Six pneumatic valves share a control box. They should be piped and tested on the bench, then go in as one unit, 60 times a year.

Datum: the middle of the box's back wall; x right, y up.
- Clear room on the wall: 260 by 405 mm.
- The door latch's keeper is fixed to the box's right wall, 108 mm in front of the back wall. It reaches in to x = 115, from y = −20 to 20.
- Four M8 screws at (±85, ±178) pass through the box into the machine.
- Four air tubes come through a 44 mm sleeve at (−72, −26).
- The valves weigh 2.3 kg. Each has two ears 4.5 mm thick for M5 × 12 screws, at: filter (−27, −50), (37, −14); distributor (60, −45), (60, 90); booster (−102, 100), (−74, 100); selector (−18, 66), (38, 66); set-down valve (−4, 121), (36, 121); monitor (−76, −148), (−36, −84).
- The back can't be reached once fitted.

With no access behind, every valve needs a thread in the plate itself. An M5 × 12 screw reaches 7.5 mm past a valve's ear, so I choose 7.94 mm plate: the thread is one and a half diameters long, and no screw tip touches the box.

The plate is 6061-T6, cut flat and then tapped. It needs no paint, which would clog twelve small threads.

At 224 by 384 mm it leaves about 18 mm at each side of the clear room and 10 mm at top and bottom, so the loaded plate can be lowered in past the walls. The tightest spot is the latch's keeper, which the plate's right edge, at x = 112, passes with 3 mm to spare. The booster's outer screw still has 10 mm to the edge.

Four 9 mm holes take the box's own M8 screws, so the same screws hold plate, box and machine together. A 44 mm hole fits the tubes' sleeve.

The part in build123d (millimetres):

```python
"""Mounting plate."""

from collections import namedtuple
from build123d import *

SHEET = 1.52
PANEL_T = 7.94
G18, G14, G12 = 9.73, 13.16, 20.96  # ISO 228 pipe threads G1/8, G1/4, G1/2
PITCH = {4: 0.7, 5: 0.8, 6: 1, 8: 1.25, 10: 1.5, 12: 1.75, 16: 2, G18: 0.907, G14: 1.337, G12: 1.814}
CORE = {4: 3.3, 5: 4.2, 6: 5, 8: 6.8, 10: 8.5, 12: 10.2, 16: 14, G18: 8.8, G14: 11.8, G12: 19}
CLEAR = {4: 4.5, 5: 5.5, 6: 6.6, 8: 9, 10: 11, 12: 13.5, 16: 18}
PIVOT_UP = 110
PIN_SPACING = 140
WAY_D = 44
WAY_X = -50
BOX_X = 22
BOX_UP = 206
BOX_SCREWS = [(i * 85, j * 178) for i in (-1, 1) for j in (-1, 1)]
PANEL_W, PANEL_H = 224, 384
LINE_Z = 45
DRAIN_X = 5
WAY_AT = (WAY_X - BOX_X, PIVOT_UP + PIN_SPACING / 2 - BOX_UP)
TANK_Z = 62
GROMMETS = {"feed": (-108, -1, LINE_Z), "drain": (DRAIN_X, -1, LINE_Z), "brake": (50, -1, 80), "receiver": (85, -1, LINE_Z), "lift": (-103, 1, LINE_Z), "signals": (-103, 1, 88), "tank": (1, 105, TANK_Z)}  # +-1: that wall
Valve = namedtuple("Valve", "at ears ports")
PX = (1, 0, 0)
NX = (-1, 0, 0)
PY = (0, 1, 0)
NY = (0, -1, 0)
PZ = (0, 0, 1)
PORT_Z = LINE_Z - SHEET - PANEL_T
FILTER = Valve((DRAIN_X, -32), [(-32, -18), (32, 18)], {"in": (-35, 10, PORT_Z, PY, 12), "out": (35, 0, PORT_Z + 10, PZ, 12), "drain": (0, -95, PORT_Z, NY, 6)})
DISTRIBUTOR = Valve((GROMMETS["receiver"][0], 0), [(-25, -45), (-25, 90)], {"in": (0, -92, 66, PZ, 12), "booster": (0, 115, 22, PY, 10), "tank": (18, GROMMETS["tank"][1], TANK_Z - SHEET - PANEL_T, PX, 10),
                                                      "arm": (-18, 50, 52, NX, 10), "laden": (0, -115, 55, NY, 6), "monitor": (0, -115, 15, NY, 6), "empty": (0, 115, 55, PY, 6), "gauge": (0, 35, 66, PZ, 4),
                                                      "receiver": (0, -115, PORT_Z, NY, 10)})
BOOSTER = Valve((-92, 132), [(-10, -32), (18, -32)], {"in": (26, 30, 22, PX, 10), "pilot": (26, 2, 15, PX, 6), "out": (-14, 38, PORT_Z, PY, 16)})
SELECTOR = Valve((10, 85), [(-28, -19), (28, -19)], {"out": (-30, 12, 15, PY, 6), "empty": (-26, 0, 30, PZ, 6), "laden": (-10, 0, 30, PZ, 6), "reference": (6, 0, 30, PZ, 6), "pilot": (26, 0, 30, PZ, 8)})
SET_DOWN = Valve((16, 140), [(-20, -19), (20, -19)], {"cylinder": (-18, 0, 30, PZ, 4), "reference": (0, 0, 30, PZ, 6), "out": (18, 0, 30, PZ, 8)})
MONITOR = Valve((-56, -116), [(-20, -32), (20, 32)], {"supply": (14, -24, 15, NY, 6), "brake": (-12, 14, 30, PZ, 8), "caliper": (14, -12, 30, PZ, 8), "lock": (-16, -12, 30, PZ, 6)})
VALVES = (FILTER, DISTRIBUTOR, BOOSTER, SELECTOR, SET_DOWN, MONITOR)
DOWN = (Align.CENTER, Align.CENTER, Align.MAX)
CUT = Mode.SUBTRACT


def tapped(places, d, depth, through=False):
    """Threads into the faces at these places, along -z; a blind one is drilled three pitches deeper."""
    with Locations(*places):
        Cylinder(d / 2, depth, align=DOWN, mode=CUT)
        if not through:
            Cylinder(CORE[d] / 2, depth + 3 * PITCH[d], align=DOWN, mode=CUT)


def on(z, places):
    return [Pos(0, 0, z) * (p if isinstance(p, Location) else Pos(*p)) for p in places]


VALVE_SCREWS = [(v.at[0] + x, v.at[1] + y) for v in VALVES for x, y in v.ears]

with BuildPart() as plate:
    with BuildSketch():
        RectangleRounded(PANEL_W, PANEL_H, 6)
        with Locations(*BOX_SCREWS):
            Circle(CLEAR[8] / 2, mode=CUT)
        with Locations(WAY_AT):
            Circle(WAY_D / 2, mode=CUT)
    extrude(amount=PANEL_T)
    tapped(on(PANEL_T, VALVE_SCREWS), 5, PANEL_T, through=True)

result = plate.part
```
